On the 1.0 mm shaft of a small servo motor, a pinion must drive the first wheel of a gear train at 5:1. From the motor's front face, a 4 mm boss rises to 0.6 mm, the shaft ends at 2.0 mm and a fixed roof lies at 2.35 mm; the wheel has 35 teeth of module 0.3, 25° pressure angle and −0.6 profile shift, runs 6.26 mm away and spans 1.1 to 1.9 mm. The motor turns at up to 24,000 rpm and gives 2.9 mN·m at stall, in grease, and 200,000 pinions are needed a year.

A ratio of 5 to a 35-tooth wheel means seven teeth. Unshifted, their roots would leave only 0.18 mm over the shaft's bore; a profile shift of +0.45 raises that to 0.32 mm. Full-height teeth would then need 2.97 mm across, but their flanks meet in a point at 2.94 mm, so the pinion is turned to 2.87 mm, which leaves tips 0.08 mm wide.

The tooth load is small, 2.9 mN·m / 1.04 mm = 2.8 N, so free-cutting brass is enough. The blank is turned and drilled from bar, the bore is sized with a round broach, and the teeth are hobbed right through.

The bore is 0.985 mm, nominally 0.015 mm tight on the shaft, so the press fit alone carries the torque. A length of 1.3 mm uses all the shaft from 0.1 mm above the boss to its end, and keeps 0.35 mm below the roof for the rotor's end play. Chamfers of 0.1 mm at both ends of the bore lead the shaft in.

The part in CadQuery (millimetres):

```python
"""Motor pinion. Its lower end is z = 0, 0.7 mm above the motor's front face."""

import math
import cadquery as cq

FAST_MODULE = 0.3
PRESSURE_ANGLE = 25.0
CLOSE_CUT = 0.005
MOTOR_PINION = (FAST_MODULE, 7, 0.45, 2.87, CLOSE_CUT)  # module, teeth, shift, outside, thinning
TOOTH_CHAMFER = 0.1
SEAT_CHAMFER = 0.1
MOTOR_SHAFT_D = 1.0
MOTOR_PINION_LONG = 1.3
MOTOR_PINION_BORE = MOTOR_SHAFT_D - 0.015


def polar(r, angle):
    return r * math.cos(angle), r * math.sin(angle)


def tooth_form(gear):
    """The root and base radii of an involute gear, and half the angle of a tooth as a function of the radius."""
    module, teeth, shift, _, thinning = gear
    alpha = math.radians(PRESSURE_ANGLE)
    base = module * teeth / 2 * math.cos(alpha)
    at_base = (math.pi / 2 + 2 * shift * math.tan(alpha) - thinning / module) / teeth + math.tan(alpha) - alpha

    def half(r):
        roll = math.acos(min(base / r, 1))
        return at_base - math.tan(roll) + roll

    return module * (teeth / 2 + shift - 1.25), base, half


def tooth_gaps(gear, start, end):
    """The gaps of an involute spur gear between two levels, with a tooth on +x."""
    _, teeth, _, outside, _ = gear
    root, base, half = tooth_form(gear)
    past, pitch = outside / 2 + 0.02, 2 * math.pi / teeth
    radii = [base + (past - base) * f for f in (0, 0.15, 0.4, 0.7, 1)]
    near = [polar(r, half(r)) for r in radii]
    far = [polar(r, pitch - half(r)) for r in reversed(radii)]
    gap = (
        cq.Workplane("XY", origin=(0, 0, start))
        .moveTo(*polar(root, half(root)))
        .lineTo(*near[0])
        .spline(near[1:], includeCurrent=True)
        .threePointArc(polar(past, pitch / 2), far[0])
        .spline(far[1:], includeCurrent=True)
        .lineTo(*polar(root, pitch - half(root)))
        .threePointArc(polar(root, pitch / 2), polar(root, half(root)))
        .close()
        .extrude(end - start)
    )
    return cq.Workplane("XY").polarArray(0, 0, 360, teeth).eachpoint(gap.val())


def wheel_profile(gear, face):
    """Radius and height round a wheel's blank."""
    _, _, _, outside, _ = gear
    r = outside / 2
    return [(r - TOOTH_CHAMFER, 0), (r, TOOTH_CHAMFER), (r, face - TOOTH_CHAMFER), (r - TOOTH_CHAMFER, face)]


profile = wheel_profile(MOTOR_PINION, MOTOR_PINION_LONG)
bore = MOTOR_PINION_BORE
lead = SEAT_CHAMFER

blank = (
    cq.Workplane("XZ")
    .polyline([
        (bore / 2, lead),
        (bore / 2 + lead, 0),
        *profile,
        (bore / 2 + lead, MOTOR_PINION_LONG),
        (bore / 2, MOTOR_PINION_LONG - lead),
    ])
    .close()
    .revolve(360, (0, 0, 0), (0, 1, 0))
)

result = blank.cut(tooth_gaps(MOTOR_PINION, 0, MOTOR_PINION_LONG))
```
